- Job: swing up and lift a roof vent's lid, driven by a worm.
- Datum: pivot axis at 0, x toward the worm, y up.
- Pivot: 4 mm pin, in a housing slot 3.3 mm wide.
- Worm: upright, axis at x 23.75, single start, module 1.5, pitch diameter 17.5 mm, 25-degree flanks, lead angle 4.9 degrees. Ratio 20:1.
- Follower: a stud with a 4 mm riveted tail, 156.2 mm from the pivot. Shut at (152, 37), open at (-40, 151), with 3 degrees more past shut. The arm's end pushes on a track 7.15 mm beyond the stud's centre.
- Crossbar: top at y 15, with a window 13 mm wide from x -31 to -7 for the open arm, and a slot 5 mm wide from x -19 to 51. The shut arm must clear the bar beyond it.
- Loads: 740 N at the teeth, 73 N at the follower.
- Greased teeth, damp air, -20 to 70 °C.
- 40,000 a year.

The teeth decide the material. On a 3 mm thickness, 740 / (3 × 1.5 × 0.4) gives about 410 MPa at the root, too much for mild steel. 42CrMo4, quenched and tempered, carries it, and zinc plating keeps rust off.

Arm and gear are one blank, so there is no joint to work loose. The eye is reamed to 4.1 mm. Nine tooth gaps are milled at the worm's lead angle, which covers the swing with spare teeth at both ends.

The strap is 14 mm wide. At the sector it sees 73 × 139 / 98 = 104 MPa. Its round end has a 7 mm radius, which leaves 0.15 mm under the track.

The strap is set 19 mm to one side of the pivot. When shut, it passes 3 mm above the crossbar at the slot's end. A straight arm would still be in the bar 35 mm further on.

The model, in OpenSCAD:

```openscad
// Lift arm.

$fn = 96;

MODULE = 1.5;
TEETH = 20;
PRESSURE = 25;
ADDENDUM = 1.25;  // stub teeth
DEDENDUM = 1.6;
GAPS = 9;
SECTOR_MIDDLE = 45;
FLANK_FOOT = 1;  // the flanks end so far under the pitch circle, in a round root
WORM_PITCH_D = 17.5;
PITCH_R = MODULE * TEETH / 2;
LEAD_ANGLE = round(10 * atan2(MODULE, WORM_PITCH_D)) / 10;
PIVOT_EYE_D = 4.1;
ARM_T = 3;
ARM_W = 14;
ARM_L = 155;
ARM_CRANK = 19;  // the crank keeps the arm off the crossbar until 3 degrees past shut
RIVET_D = 4;

function polar(r, angle) = r * [cos(angle), sin(angle)];

// Involute angle at radius r, in degrees.
function involute(r) =
    let (a = acos(PITCH_R * cos(PRESSURE) / r))
    tan(a) * 180 / PI - a;

// Three points on the involute flank of a tooth gap that opens along x.
function gap_flank() = [
    for (r = [PITCH_R - FLANK_FOOT, PITCH_R, PITCH_R + MODULE])
        polar(r, 90 / TEETH - involute(PITCH_R) + involute(r))
];

function circumcentre(a, b, c) =
    let (u = b - a, v = c - a)
    a + [v.y * (u * u) - u.y * (v * v), u.x * (v * v) - v.x * (u * u)] / (2 * cross(u, v));

// Points of the arc from a through b to c, without c itself.
function arc(a, b, c, steps = 16) =
    let (
        m = circumcentre(a, b, c),
        start = atan2(a.y - m.y, a.x - m.x),
        sweep = 2 * atan2(cross(b - a, c - b), (b - a) * (c - b))
    )
    [for (i = [0 : steps - 1]) m + polar(norm(a - m), start + sweep * i / steps)];

function flip(p) = [p.x, -p.y];

module arm_blank(eye_d) {
    front = -ARM_CRANK + ARM_W / 2;
    back = -ARM_CRANK - ARM_W / 2;
    tip_r = PITCH_R + ADDENDUM;

    // round bend at the back of the bar
    bend_r = 20;
    bend = atan2(-13 - back, 13 + 9);
    bend_centre = [back + bend_r, 13 + bend_r * tan(bend / 2)];
    bend_steps = 24;

    // fillet between the sector and the front of the bar
    fillet_r = ARM_T / 2;
    fillet_x = front + fillet_r;
    fillet_y = sqrt(pow(tip_r + fillet_r, 2) - pow(fillet_x, 2));

    linear_extrude(ARM_T, center = true)
        difference() {
            union() {
                circle(tip_r, $fn = 192);
                polygon(concat(
                    [[0, 0], [front, 0], [front, ARM_L], [back, ARM_L]],
                    [for (i = [0 : bend_steps]) bend_centre + polar(bend_r, 180 + bend * i / bend_steps)],
                    [[-13, -9]]
                ));
                translate([-ARM_CRANK, ARM_L])
                    circle(d = ARM_W);
                difference() {
                    polygon([[0, 0], [fillet_x, fillet_y], [front - 1, fillet_y], [front - 1, 0]]);
                    translate([fillet_x, fillet_y])
                        circle(fillet_r);
                }
            }
            translate([-ARM_CRANK, ARM_L])
                circle(d = RIVET_D + 0.1);
            circle(d = eye_d);
        }
}

module gap() {
    flank = gap_flank();
    foot = flank[0];
    middle = flank[1];
    tip = flank[2];
    linear_extrude(4 * ARM_T, center = true)
        polygon(concat(
            arc(foot, middle, tip),
            [tip],
            arc(flip(tip), flip(middle), flip(foot)),
            arc(flip(foot), [PITCH_R - DEDENDUM, 0], foot)
        ));
}

difference() {
    arm_blank(PIVOT_EYE_D);
    for (i = [0 : GAPS - 1])
        rotate(SECTOR_MIDDLE)
            rotate([-LEAD_ANGLE, 0, 0])  // the teeth lean with the worm's thread
                rotate((i - (GAPS - 1) / 2) * 360 / TEETH)
                    gap();
}
```
